We need a screw cap for the front-facing neck of a laboratory bottle. Measure from the neck's rim plane and axis.

The neck has a right-hand, single-start thread, 52.5 mm diameter, 4.23 mm pitch, 1.2 mm deep, from 4 to 18.5 mm behind the rim. In front of it a cone narrows to 46 mm at the rim. The mouth is 41.6 mm at its narrowest. The bottle's shoulder comes within 19.5 mm of the rim plane at 30 mm radius and must not be touched.

A soft ring, 52 x 39 x 2 mm, seals on the rim and is 1.6 mm thick when squeezed. It must stay in the cap when the cap comes off. Keep within 5.5 mm beyond the rim and 33 mm of the axis.

Gloved hands close it at 3 N m. It meets water, ethanol, bleach and 121 °C steam. Quantity: 30,000 a year.

PP withstands the steam and the cleaning agents, and stretches enough to be stripped off a one-piece core. An unscrewing core won't do: the steel that forms the ring's 52.5 mm seat can't back out through the cap's thread. The thread's ridges must therefore be rounded and stand no more than 0.75 mm proud, like the bead. That leaves them (52.5 - 51) / 2 = 0.75 mm of overlap with the neck's thread.

The skirt is 19 mm long from the ceiling. With the ring squeezed it ends 17.4 mm behind the rim, about 2 mm short of the shoulder, so only the ring stops the cap. The thread engages for 10.9 mm, or 2.6 turns.

The ring snaps behind a rounded bead that stands 0.75 mm proud. Stripping bead and thread off the core stretches the skirt by 0.75 / 26.25 = 3%, so the cavity must open first to give it room. The bead's 51 mm opening passes over the neck's cone.

A well 6 mm deep in the end face takes the central gate, so ceiling and thread fill evenly. Its underside reaches into the mouth with nearly 3 mm to spare all round. Most walls are 2.5 to 3.3 mm. Twelve ribs, 0.5 mm high, give grip.

CAD program (CadQuery, mm):

```python
"""Cap. z = 0 is its ceiling, 1.6 mm beyond the neck's rim when shut; +z points away from the bottle."""

from math import radians, tan
import cadquery as cq

WALL = 2.1
DRAFT = 1
THREAD_D = 52.5
GASKET_T = 2
CAP_D, SKIRT_L, CAP_WALL, CROWN_R = 59, 19, 2.5, 4
BAND_D, BAND_H = 60.5, 3
ENTRY_D, THREAD_END = 54, 16.5  # lead-in, and the thread's reach from the ceiling
RIBS, RIB_W, RIB_H, RIB_L = 12, 1.6, 0.5, 17
WELL_D, WELL_FLOOR_D, WELL_DEPTH, WELL_R = 33, 29, 6, 1.5
DIMPLE_D, DIMPLE_ANGLE = 3.5, 118
DIMPLE_DEPTH = DIMPLE_D / 2 / tan(radians(DIMPLE_ANGLE / 2))
BEAD_H, BEAD_R = 1, 0.6  # the gasket snaps in behind this bead

# Skirt and crown, band and grip ribs
mouth = cq.Workplane("XY", origin=(0, 0, -SKIRT_L))
cap = (
    mouth.circle(CAP_D / 2)
    .extrude(SKIRT_L + CAP_WALL, taper=DRAFT)
    .faces(">Z")
    .edges()
    .fillet(CROWN_R)
)
band = mouth.circle(BAND_D / 2).extrude(BAND_H, taper=DRAFT)
ribs = (
    mouth.polarArray(CAP_D / 2 + RIB_H - CAP_WALL / 2, 0, 360, RIBS)
    .rect(CAP_WALL, RIB_W)
    .extrude(RIB_L, taper=DRAFT)
)
cap = cap.union(band).union(ribs)

# Room for the neck and, behind a bead, the gasket, round the underside of the well
r, bead = THREAD_D / 2, -GASKET_T - BEAD_H
room = (
    cq.Sketch()
    .polygon([
        (0, -SKIRT_L), (ENTRY_D / 2, -SKIRT_L), (r, -THREAD_END),
        (r, bead - BEAD_H), (r - BEAD_H, bead), (r, -GASKET_T), (r, 0),
        (WELL_D / 2 + WALL, 0), (WELL_FLOOR_D / 2 + WALL, -WELL_DEPTH), (0, -WELL_DEPTH),
        (0, -SKIRT_L),
    ])
    .vertices(cq.selectors.BoxSelector((1, -SKIRT_L, -1), (r - 2 * BEAD_H, 1, 1)))
    .fillet(WELL_R)
    .reset()
    .vertices(cq.selectors.BoxSelector((r - 2 * BEAD_H, -SKIRT_L, -1), (r + 0.1, 1, 1)))
    .fillet(BEAD_R)
    .reset()
)
cap = cap.cut(cq.Workplane("XZ").placeSketch(room).revolve(360, (0, 0, 0), (0, 1, 0)))

# Well, and the dimple where the central sprue is drilled off
floor = CAP_WALL - WELL_DEPTH
well = (
    cq.Workplane("XZ")
    .polyline([(0, floor), (WELL_FLOOR_D / 2, floor), (WELL_D / 2, CAP_WALL), (0, CAP_WALL)])
    .close()
    .revolve(360, (0, 0, 0), (0, 1, 0))
)
reach = (WELL_D + WALL) / 2
cap = (
    cap.cut(well)
    .edges(cq.selectors.BoxSelector(
        (-reach, -reach, floor - 1), (reach, reach, CAP_WALL + 1), boundingbox=True))
    .edges("%CIRCLE")
    .fillet(WELL_R)
)
dimple = cq.Solid.makeCone(0, DIMPLE_D / 2, DIMPLE_DEPTH, pnt=cq.Vector(0, 0, floor - DIMPLE_DEPTH))
cap = cap.cut(cq.Workplane(obj=dimple))

result = cap
```
